- Closes the back of a fraction collector and carries its electrics.
- Datum: cabinet middle, z from the bench, seen from inside.
- Side walls: 266 mm apart inside, up to z 190. Screw holes at z 30 and 120, 10.5 mm in front of the panel's outer face. Floor bends end at z 13.
- Above them a cover, 273 mm wide inside, reaches z 320.
- Supply, 24 V 108 W: M3 holes 105 × 77 mm about (35, 65).
- Board: standoffs 120 × 86 mm about (25, 164), for 4.2 mm holes.
- Mains inlet: cut-out 27.5 × 47.5 mm at (−95, 60). M12 sockets at (−95, 125) and (−95, 165). Earth stud at (−58, 30).
- A partition at about z 218 separates the electrics from the mechanism above; both need air.
- 40 a year.

With supply, board and sockets on one sheet, the electrics can be wired on the bench and fitted as a unit. I laser-cut it from 1.5 mm 304 stainless, which needs no paint that would spoil the earth contact.

Two 20 mm flanges fold forward and go between the side walls. Each has two 2.3 mm pilot holes for tapping screws, so no nuts are needed in a closed corner. Over the flanges the panel is 265.5 mm wide, 0.5 mm less than the gap between the walls, because at the full 266 mm a folding error of a few tenths would jam it. The screws draw the walls in. The flanges start at z 14.5, clear of the floor's bends, and end with the walls at z 190. Above that the panel is a flat tongue 255.5 mm wide that closes the cover's back up to z 317.5, but for a slit of 8.75 mm at each side, still too narrow for a 12 mm test finger.

Two groups of thirteen slots, 44 × 3 mm, let heat out. One lies behind the board, the other above the partition. The narrow slots keep fingers out.

The model, in FreeCAD:

```python
"""Rear panel."""

import FreeCAD as App
import Part
from FreeCAD import Vector


def corners(width, depth, x=0, y=0):
    return [(x + i * width / 2, y + j * depth / 2) for i in (-1, 1) for j in (-1, 1)]


CLEAR = {3: 3.4, 4: 4.5, 5: 5.5, 6: 6.6}
TAPPING_PILOT = 2.3
CLINCH_HOLE = {3: 4.2, 4: 5.4}
FOOT_H = 10
INLET_CUT = (27.5, 47.5)  # IEC 60320 C14 with switch and fuse
LINK_D = 12  # M12 A-coded socket
SUPPLY_HOLES = (105, 77)
BOARD_HOLES = (120, 86)
SHEET_T = 1.5
HOOD_W = 276
HOOD_TOP = 322
COLLECTOR_BACK = 578
HOOD_NUT_H = 2
FRAME_TOP = 190
REAR_FLANGE, REAR_SCREW_Y, REAR_SCREW_ZS = 20, 566, (30, 120)
REAR_PLAY = 0.5  # between the side walls, for folding errors
COLLECTOR_SUPPLY_AT, COLLECTOR_BOARD_AT, COLLECTOR_INLET_AT, COLLECTOR_LINKS, COLLECTOR_EARTH = (35, 65), (25, 164), (-95, 60), ((-95, 125), (-95, 165)), (-58, 30)  # x and z
COLLECTOR_VENTS = ((20, 272), COLLECTOR_BOARD_AT)
FRAME_W = HOOD_W - 2 * SHEET_T - 2 * HOOD_NUT_H
INSIDE_W = FRAME_W - 2 * SHEET_T
REAR_FACE = COLLECTOR_BACK - SHEET_T


def block(xs, ys, zs):
    return Part.makeBox(xs[1] - xs[0], ys[1] - ys[0], zs[1] - zs[0], Vector(xs[0], ys[0], zs[0]))


def trough(xs, ys, zs, radius):
    """Block with its two lower edges along y rounded."""
    body = block(xs, ys, zs)
    edges = [e for e in body.Edges if e.BoundBox.YLength > 1 and e.CenterOfMass.z < zs[0] + 0.01]
    return body.makeFillet(radius, edges)


def slot(x, y, length, width):
    """Upright slot through the sheet."""
    r, h = width / 2, (length - width) / 2
    a, b = Vector(x + r, y - h, 0), Vector(x + r, y + h, 0)
    c, d = Vector(x - r, y + h, 0), Vector(x - r, y - h, 0)
    wire = Part.Wire([
        Part.LineSegment(a, b).toShape(),
        Part.Arc(b, Vector(x, y + h + r, 0), c).toShape(),
        Part.LineSegment(c, d).toShape(),
        Part.Arc(d, Vector(x, y - h - r, 0), a).toShape(),
    ])
    return Part.Face(wire).extrude(Vector(0, 0, SHEET_T))


def make_rear_panel():
    """Seen from inside: y is up, z points into the collector."""
    side, low, top = (INSIDE_W - REAR_PLAY) / 2, FOOT_H + 3 * SHEET_T, HOOD_TOP - 3 * SHEET_T
    outside = trough((-side, side), (low, FRAME_TOP), (0, REAR_FLANGE), 2 * SHEET_T)
    inside = trough((SHEET_T - side, side - SHEET_T), (low - 1, FRAME_TOP + 1), (SHEET_T, REAR_FLANGE + 1), SHEET_T)
    panel = outside.cut(inside)
    panel = panel.fuse(block((2 * SHEET_T + 2 - side, side - 2 * SHEET_T - 2), (FRAME_TOP, top), (0, SHEET_T))).removeSplitter()

    cuts = []
    for z in REAR_SCREW_ZS:
        cuts.append(Part.makeCylinder(TAPPING_PILOT / 2, HOOD_W, Vector(-HOOD_W / 2, z, REAR_FACE - REAR_SCREW_Y), Vector(1, 0, 0)))
    for spots, d in ((corners(*SUPPLY_HOLES, *COLLECTOR_SUPPLY_AT), CLEAR[3]), (corners(*BOARD_HOLES, *COLLECTOR_BOARD_AT), CLINCH_HOLE[3]), (COLLECTOR_LINKS, LINK_D + 0.3), ([COLLECTOR_EARTH], 4)):
        for x, y in spots:
            cuts.append(Part.makeCylinder(d / 2, SHEET_T, Vector(x, y, 0)))

    (x, y), (w, h) = COLLECTOR_INLET_AT, INLET_CUT
    inlet = block((x - w / 2, x + w / 2), (y - h / 2, y + h / 2), (0, SHEET_T))
    cuts.append(inlet.makeFillet(1, [e for e in inlet.Edges if e.BoundBox.ZLength > SHEET_T / 2]))

    for x, y in COLLECTOR_VENTS:
        for i in range(13):
            cuts.append(slot(x + 10 * (i - 6), y, 44, 3))
    return panel.cut(cuts)


result = make_rear_panel()
Part.show(result)
```
